Eight crimped contacts in a motor's power receptacle need an insulator. Datum: its seat in the shell, plus toward the plug; x points to the key.

- Shell: bore 30 behind the seat, 37 in front. The keyway is 4 wide to radius 20, but the first 1.5 mm above the seat is relieved all round. A snap ring presses down at +3, with a 10 mm gap at the key.
- Four large contacts on a 22 circle, the first (earth) on x, the others live: pin 3.6, crimp barrel 5.0, spring clip opening to 4.8.
- Four small ones at x +3 and −2, y ±2.3: pin 1.5, barrel 2.6, clip 2.7.
- Each has a neck, 0.3 over its pin, from +1 to +3. It enters from behind, and must come out singly with a thin sleeve pushed over the pin.

Links up to 750 V; about 110 C. 3,000 a year.

Each contact must snap in from behind and be released from the front, so each gets a stepped bore. The barrel stops against a land 2 mm thick, and the clip opens in front of it. The front bores are 0.6 wider than the open clips, which leaves room for the release sleeve.

At 750 V the surface path between contacts matters. Every large contact stands in its own tube with 1.2 mm walls at the disc, which the tapers thin to 1.0 at the rear end and 1.1 at the front end, 12 long behind the disc and 7 in front; the small ones share a block. Air from a live large contact to a small one is 6.4 mm, and the path along the plastic is much longer.

The disc is 36.75 across and 3 thick, so the snap ring lands on its face. The key is 6 long. The relief takes the first 1.5, and 4.5 still engages.

Glass-filled, flame-retardant PBT is moulded in one piece. The bores taper by 0.5 degrees and draw out both ways.

CAD program (build123d, mm):

```python
"""Contact insert. One moulding: the crimped contacts are pushed in from behind, each until its barrel meets the land and its clip opens in front."""

import math
from build123d import *

SHELL_MOUTH = 37
MOUTH_KEY_W = 4
MOUTH_KEY_R = 20
INSERT_D, INSERT_T, INSERT_KEY_L, INSERT_PLAY = SHELL_MOUTH - 0.25, 3, 6, 0.2
INSERT_BACK, INSERT_FRONT, TUBE_WALL, TUBE_DRAFT, LAND_Z = 12, 7, 1.2, 0.5, 1
CONTACT_NECK = 0.3
CONTACT_BARB = 1.2
CONTACT_PLAY = 0.2
RELEASE_ROOM = 0.6
POWER_PCD, POWER_PIN, POWER_CRIMP = 22, 3.6, 5
SIGNAL_ROWS, SIGNAL_PITCH, SIGNAL_PIN, SIGNAL_CRIMP = (3, -2), 4.6, 1.5, 2.6  # in the middle, set toward the earth pin, so that the pattern fits one way


def polar(r, angle):
    return r * math.cos(math.radians(angle)), r * math.sin(math.radians(angle))


def circle_of(pcd, count, start=0):
    return [polar(pcd / 2, start + 360 * k / count) for k in range(count)]


POWER_PINS, SIGNAL_PINS = circle_of(POWER_PCD, 4), [(x, side * SIGNAL_PITCH / 2) for x in SIGNAL_ROWS for side in (1, -1)]


def pegs(places, d, z0, z1, draft=0, mode=Mode.ADD, plane=Plane.XY):
    """Round bosses or cored holes, d across at z0, narrowing toward z1."""
    with BuildSketch(plane.offset(z0), mode=Mode.PRIVATE) as sketch:
        with Locations(*places):
            Circle(d / 2)
    extrude(sketch.sketch, amount=z1 - z0, taper=draft, mode=mode)


def holes(places, d, z0, z1, plane=Plane.XY):
    pegs(places, d, z0, z1, mode=Mode.SUBTRACT, plane=plane)


def at(z):
    return Plane.XY.offset(z)


POWER_BORES, SIGNAL_BORES = [(crimp + CONTACT_PLAY, pin + CONTACT_BARB + RELEASE_ROOM) for crimp, pin in ((POWER_CRIMP, POWER_PIN), (SIGNAL_CRIMP, SIGNAL_PIN))]  # behind and in front

front = INSERT_T + INSERT_FRONT
with BuildPart() as insert:
    pegs([(0, 0)], INSERT_D, 0, INSERT_T)
    with BuildSketch():
        with Locations((MOUTH_KEY_R - INSERT_PLAY, 0)):
            Rectangle(3, MOUTH_KEY_W - INSERT_PLAY, align=(Align.MAX, Align.CENTER))
    extrude(amount=INSERT_KEY_L, taper=TUBE_DRAFT)

    # A tube on each side for each large contact, and one block for the four small ones
    for z0, z1, large, small in ((0, -INSERT_BACK, POWER_BORES[0], SIGNAL_BORES[0]), (INSERT_T, front, POWER_BORES[1], SIGNAL_BORES[1])):
        pegs(POWER_PINS, large + 2 * TUBE_WALL, z0, z1, TUBE_DRAFT)
        with BuildSketch(at(z1)):
            with Locations((sum(SIGNAL_ROWS) / 2, 0)):
                RectangleRounded(SIGNAL_ROWS[0] - SIGNAL_ROWS[1] + small + 2 * TUBE_WALL, SIGNAL_PITCH + small + 2 * TUBE_WALL, small / 2 + TUBE_WALL)
        extrude(amount=z0 - z1, taper=-TUBE_DRAFT)
    for places, pin, (rear_bore, front_bore) in ((POWER_PINS, POWER_PIN, POWER_BORES), (SIGNAL_PINS, SIGNAL_PIN, SIGNAL_BORES)):
        pegs(places, rear_bore, LAND_Z, -INSERT_BACK, -TUBE_DRAFT, Mode.SUBTRACT)
        pegs(places, front_bore, INSERT_T, front, -TUBE_DRAFT, Mode.SUBTRACT)
        holes(places, pin + CONTACT_NECK + CONTACT_PLAY, LAND_Z, INSERT_T)

result = insert.part
```
